Everything that is weighed hangs on this part. Zero: middle of its lower guide seat; y rearward, z up.

- Guide foils, 26 mm wide, M2 screws at x ±9: under z 0 and on z 50. The fixed frame, aluminium 6061, has the same distance; each is held to 0.015 mm.
- Link foil, clamp bar 11 x 5 mm, M2 screws at x ±2.75: y -7, z 10; upper screws, z 35.5, tightened from behind.
- Pan arm: on z 55, M3 screws at (±7, 7.5).
- Fixed 4 mm pins along y, x ±11, z 22: stop it after 0.15 mm.
- Calibration weight, 205 g, a cylinder 18 mm thick lying across: lowered to y 25, z 22.5. Its lifter leaves a gap 35 mm wide.
- Loads hung below: through a hole at y 9; the base's floor is at z -7.5.

Load 2.16 N, 17 N in a hard push; 10 to 30 °C; 3,000 a year.

Seats, weight cradle and hook can all be drawn in one side view, so one extruded section gives them together. It is sawn to 31 mm, wide enough for the 26 mm foils and 2 mm clear of the lifter on each side. The guide and link seats are then milled from one zero.

The alloy is 6061-T6, like the frame, so both grow alike. A steel hanger would differ by 50 x 0.000011 x 20 = 0.011 mm over the room's range, most of the 0.015 mm allowed.

The cradle is a 90° vee, in which the round weight finds the same line each time. Below, a hook takes hanging loads over the hole in the base and ends 2.5 mm above the floor.

Holes of 4.3 mm give the pins 0.15 mm of play all round. A 10 mm hole at z 35.5 lets a screwdriver reach the link's upper screws.

The part in OpenSCAD (millimetres):

```openscad
// Hanger. The brief's zero, the middle of the lower guide seat, is at y 11, z 30 here.

$fn = 96;

FOIL = 0.1;
PITCH = [[2, 0.4], [3, 0.5]];
LOW_Z = 30;
HIGH_Z = 80;
BAND = 6;
HANGER_Y = 8;
HANGER_HALF = 15.5;
FLEX_X = 9;
LEVER_Z = 63;
LEVER_T = 5;
PIVOT_Y = -3;
SHORT_ARM = 7;
LINK_Y = PIVOT_Y + SHORT_ARM;
LINK_Z = 40;
SEAT_THREAD = 4;
CLAMP_X = 2.75;
LEVER_MID = LEVER_Z + LEVER_T / 2;
// two pins stop the hanger all round; sleeves on them set it while the foils are clamped
GUARDS = [[11, 52], [-11, 52]];
GUARD_D = 4;
GUARD_PLAY = 0.15;
ARM_Z = 85;
ARM_SCREWS = [[-7, 18.5], [7, 18.5]];
WEIGHT_Y = 36;
WEIGHT_Z = 54;
WEIGHT_D = 18;
WEIGHT_DROP = 1.5;
SIDES = [1, -1];
eps = 0.01;

// Hole from the origin up along z, open at its start.
module blind(d, depth) {
    translate([0, 0, -eps]) cylinder(d = d, h = depth + eps);
}

// Blind thread; the drill goes two pitches further.
module tapped(d, depth) {
    pitch = lookup(d, PITCH);
    blind(d, depth);
    blind(d - pitch, depth + 2 * pitch);
}

// Hole along y through the hanger's wall.
module wall_hole(d, x, z) {
    translate([x, HANGER_Y, z]) rotate([-90, 0, 0]) blind(d, 14 + eps);
}

// Side view of the extrusion: flexure seats, link foot, weigh-below hook and the vee that takes the weight.
module hanger_section() {
    y = HANGER_Y;
    foot = LINK_Y + FOIL / 2;
    vee = WEIGHT_Z - WEIGHT_DROP - WEIGHT_D / sqrt(2);
    polygon([
        [y, LOW_Z], [y + 8, LOW_Z], [y + 8, LOW_Z - 5], [y + 16, LOW_Z - 5],
        [y + 16, LOW_Z - 1], [y + 14, LOW_Z - 1], [y + 14, LOW_Z - 3], [y + 10.5, LOW_Z - 3],
        [y + 10.5, LOW_Z + 1], [y + 14, LOW_Z + 6.5], [WEIGHT_Y + 2, LOW_Z + 6.5],
        [WEIGHT_Y + 9.5, vee + 5], [WEIGHT_Y + 9.5, vee + 7.5], [WEIGHT_Y + 7.5, vee + 7.5],
        [WEIGHT_Y, vee], [WEIGHT_Y - 7.5, vee + 7.5], [y + 14, vee + 7.5],
        [y + 14, ARM_Z], [y + 7, ARM_Z], [y + 7, HIGH_Z], [y, HIGH_Z],
        [y, LINK_Z + 4], [foot, LINK_Z + 4], [foot, LINK_Z - 4], [y, LINK_Z - 4]
    ]);
}

difference() {
    rotate([90, 0, 90])
        linear_extrude(height = 2 * HANGER_HALF, center = true)
            hanger_section();

    // flexure seats
    for (s = SIDES) {
        translate([s * FLEX_X, HANGER_Y + BAND / 2, LOW_Z]) tapped(2, SEAT_THREAD);
        translate([s * FLEX_X, HANGER_Y + BAND / 2, HIGH_Z]) rotate([180, 0, 0]) tapped(2, SEAT_THREAD);
    }

    // arm screws
    for (p = ARM_SCREWS)
        translate([p[0], p[1], ARM_Z]) rotate([180, 0, 0]) tapped(3, 7);

    // link clamp
    for (s = SIDES)
        translate([s * CLAMP_X, LINK_Y + FOIL / 2, LINK_Z]) rotate([-90, 0, 0]) tapped(2, SEAT_THREAD);

    wall_hole(10, 0, LEVER_MID);  // lets a driver reach the link's screws

    for (g = GUARDS)
        wall_hole(GUARD_D + 2 * GUARD_PLAY, g[0], g[1]);
}
```
